In a robot's forearm, this outermost of three concentric shafts takes 9.4 N m at up to 3000 rpm from a belt pulley at the rear to a gear pinion at the front. From its rear end, the pulley sits at 0 to 22 mm and the pinion at 621 to 661 mm, both bored for 40 mm and shrunk on. A ball bearing 40 x 68 x 15 carries it at 41 to 56 mm, and the pinion's reducer guides the front. Another shaft, 25 mm thick, turns inside at its own speed; a drawn-cup needle bearing, 32 mm outside and 12 long, runs between the two near the rear and must stay clear of the pulley's squeeze. Twenty a year.

Torque is no problem here: 9.4 N m on a 40 x 31 tube gives about 1 MPa. What matters is true running over 661 mm. I saw it from 42CrMo4 tube and grind the outside. Over 0.6 m between supports its first whirling speed is near 17,000 rpm, far above 3000.

The 31 mm bore leaves 3 mm round the inner shaft. It is just under the needle cup's size, so the seat is ground out to only 31.98 mm, for a press fit, and the wall there stays 4 mm. That seat runs 37 mm in from the rear. The cup sits at its bottom, from 25 to 37 mm, and so clears the pulley by 3 mm. The ball bearing's seat is 0.01 mm over 40. Both ends have a lead-in, 0.3 mm deep and 1.2 long, so that bearing and hubs start straight.

The model, in CadQuery:

```python
"""A4 tube, the outermost shaft. It lies along z: its rear end is at z = -221, its front end at z = 440."""

import cadquery as cq

BEARINGS = {"6008": (40, 68, 15), "HK2512": (25, 32, 12)}
SMALL_SEAT = 0.01  # interference of a bearing on a shaft: k5 to m5
CUP_FIT = {"HK2512": 0.02}  # interference of the needle cups: N6
ROLL_GEAR_GEARS = (8, 22)
FOREARM_REAR = -180
FOREARM_FRONT = 420
A4_BELT_Y = -210
PULLEY_W = 22
A4_TUBE = (40, 31)
A4_TUBE_Y = (A4_BELT_Y - PULLEY_W / 2, FOREARM_FRONT + ROLL_GEAR_GEARS[1] - 2)
LEAD_IN = 0.3

r, inside = A4_TUBE[0] / 2, A4_TUBE[1] / 2
y0, y1 = A4_TUBE_Y
y = FOREARM_REAR
seat_r, seat_end = r + SMALL_SEAT / 2, y + BEARINGS["6008"][2]

bar = (
    cq.Workplane("XZ")
    .polyline([
        (inside, y0), (r - LEAD_IN, y0), (r, y0 + 4 * LEAD_IN),
        (r, y), (seat_r, y), (seat_r, seat_end), (r, seat_end),
        (r, y1 - 4 * LEAD_IN), (r - LEAD_IN, y1), (inside, y1),
    ])
    .close()
    .revolve(360, (0, 0), (0, 1))
)

# needle cup seat, open to the rear end
cup_d = BEARINGS["HK2512"][1] - CUP_FIT["HK2512"]
cup_depth = PULLEY_W + 3 + BEARINGS["HK2512"][2]
cup_seat = cq.Workplane("XY", origin=(0, 0, y0)).circle(cup_d / 2).extrude(cup_depth)

result = bar.cut(cup_seat)
```
